This plate is the base of a small racing quadcopter. It carries four arms and a stack of circuit boards on top, and a battery strapped below. Datum: plate centre, x across, y toward the tail.

- Each arm is 12 mm wide and runs outward at 35.5 degrees from the x axis. M3 bolts come up from below at (±20.8, ±38.4) and (±11.6, ±25.0).
- Boards need M3 holes on a 30.5 mm square and M2 holes on a 20 mm square, both centred and screwed from below.
- No screw head may press into the battery.
- A 20 mm strap passes round the plate between the front and rear arms.
- Each arm lifts 10 N at a motor at (±77, ±78.5); the weight carried is 0.43 kg.
- The boards are bare underneath and must not short.
- Needed: 1,000 a year.

Bare boards above rule out carbon, so I use phenolic laminate, routed. The plate is laid underside up, so that holes and countersinks come in one set-up.

Thickness follows from bending and from the screw heads. Two motors lift 20 N, 63 mm beyond a row of stack holes. Taking off the full countersinks, 25 mm of width is left there, and at 4 mm thickness the stress is 19 MPa; I allow 60. At the row of M2 holes, 68.5 mm from the motors, countersinks and strap slots leave 23.5 mm, and the stress is 22 MPa. An M3 countersunk head is 1.9 mm deep, which leaves 2.1 mm of plate above it.

The body is 38.5 x 77.5 mm. That leaves only 0.6 mm of rim outside the M3 stack countersinks at the underside, so it can hardly be narrower. Four ears as wide as the arms follow them to 4.5 mm past the outer bolts, so each root is supported beyond its last bolt. The ears have 4 mm corners, and 2 mm radii where they meet the body.

With the large boards, the strap crosses the top of the plate under them, between their screws. The M3 screws leave 27.5 mm, enough for the 20 mm strap. The M2 screws leave only 18 mm, and 4 mm spacers on them 16 mm, so between those the 20 mm strap is 4 mm too wide to lie flat. With the small boards it therefore laces through two slots of 3 x 21 mm outside their screws: over one rim, down through its slot, flat between plate and battery, then up through the other slot and over that rim.

The slots keep 1.5 mm from the M2 countersinks and 1.4 mm from the M3 ones, and leave a bar 2.5 mm wide at each rim. With 50 N in the strap, a bar carries at most 100 N, spread over the strap's 20 mm. Even reckoned as free at its ends, it is stressed to 41 MPa. The motors' lift bends the plate the same way and adds 18 MPa at the bar's middle, which makes 59, only just within the 60 I allow.

CAD program (FreeCAD, mm):

```python
"""Bottom plate."""

import math
import FreeCAD as App
import Part
from FreeCAD import Vector

BOTTOM_T = 4
M3_CLEAR = 3.2
M2_CLEAR = 2.2
SINK_D, M2_SINK_D = 6.72, 4.5  # ISO 10642 M3 and M2: frame bolts and stack screws lie flush and can't dent the battery
BLEND_R = 2
MOTOR = (77, 78.5)
ARM_ANGLE = 35.5
ARM_W = 12
NUT_REACH = 69
BODY_W, BODY_L = 38.5, 77.5
EAR_PAST, EAR_R = 4.5, 4
STACK_PITCH = 30.5  # flight stack, M3 on 30.5 x 30.5
MINI_STACK_PITCH = 20  # small flight stack, M2 on 20 x 20
STRAP_SLOT_X, STRAP_SLOT = 15.25, (3, 21, 1)  # width, length and corner radius: the 20 mm strap laces under the small stack's screws
LINK_X = 11.6
POST_Y = 25


def step(point, length, angle):
    """The point that lies length away from point, at that angle."""
    return (point[0] + length * math.cos(math.radians(angle)), point[1] + length * math.sin(math.radians(angle)))


NUT = step(MOTOR, -NUT_REACH, ARM_ANGLE)
POST = (LINK_X, POST_Y)
QUARTERS = [(1, 1), (-1, 1), (-1, -1), (1, -1)]
BOLTS = [(sx * x, sy * y) for x, y in (NUT, POST) for sx, sy in QUARTERS]
STACK, MINI_STACK = ([(sx * pitch / 2, sy * pitch / 2) for sx, sy in QUARTERS] for pitch in (STACK_PITCH, MINI_STACK_PITCH))


def beside_arm(past_nut, across):
    """A point of the plan, measured along and across the rear left arm from its nut."""
    return step(step(NUT, past_nut, ARM_ANGLE), across, ARM_ANGLE + 90)


def arm_edge(across, x=None, y=None):
    """Where a line that runs beside that arm's centre line reaches x or y."""
    start, slope = beside_arm(0, across), math.tan(math.radians(ARM_ANGLE))
    return (x, start[1] + (x - start[0]) * slope) if y is None else (start[0] + (y - start[1]) / slope, y)


def rounded_polygon(corners):
    """A face through corners (x, y, radius)."""
    points = [Vector(x, y, 0) for x, y, radius in corners]
    arcs = []
    for i, (x, y, radius) in enumerate(corners):
        point = points[i]
        back = (points[i - 1] - point).normalize()
        ahead = (points[(i + 1) % len(points)] - point).normalize()
        half = back.getAngle(ahead) / 2
        inward = (back + ahead).normalize()
        reach = radius / math.tan(half)
        middle = point + inward * (radius / math.sin(half) - radius)
        arcs.append((point + back * reach, middle, point + ahead * reach))
    edges = []
    for arc, following in zip(arcs, arcs[1:] + arcs[:1]):
        edges.append(Part.Arc(*arc).toShape())
        edges.append(Part.LineSegment(arc[2], following[0]).toShape())
    return Part.Face(Part.Wire(edges))


def both_sides(corners):
    """Corners of the +x half, followed by those of the other."""
    return corners + [(-x, y, radius) for x, y, radius in corners[::-1] if x]


def countersunk_hole(x, y, diameter, sink_diameter):
    """A through hole with a 90 degree countersink in the underside."""
    base = Vector(x, y, 0)
    hole = Part.makeCylinder(diameter / 2, BOTTOM_T, base)
    sink = Part.makeCone(sink_diameter / 2, diameter / 2, (sink_diameter - diameter) / 2, base)
    return hole.fuse(sink)


ear = [
    (*arm_edge(-ARM_W / 2, x=BODY_W / 2), BLEND_R),
    (*beside_arm(EAR_PAST, -ARM_W / 2), EAR_R),
    (*beside_arm(EAR_PAST, ARM_W / 2), EAR_R),
    (*arm_edge(ARM_W / 2, y=BODY_L / 2), BLEND_R),
]
outline = rounded_polygon(both_sides([(x, -y, radius) for x, y, radius in ear[::-1]] + ear))
plate = outline.extrude(Vector(0, 0, BOTTOM_T))

slot_w, slot_l, slot_r = STRAP_SLOT
for slot_x in (-STRAP_SLOT_X, STRAP_SLOT_X):
    slot = rounded_polygon([(slot_x + sx * slot_w / 2, sy * slot_l / 2, slot_r) for sx, sy in QUARTERS])
    plate = plate.cut(slot.extrude(Vector(0, 0, BOTTOM_T)))

for x, y in BOLTS + STACK:
    plate = plate.cut(countersunk_hole(x, y, M3_CLEAR, SINK_D))
for x, y in MINI_STACK:
    plate = plate.cut(countersunk_hole(x, y, M2_CLEAR, M2_SINK_D))

result = plate
Part.show(result)
```
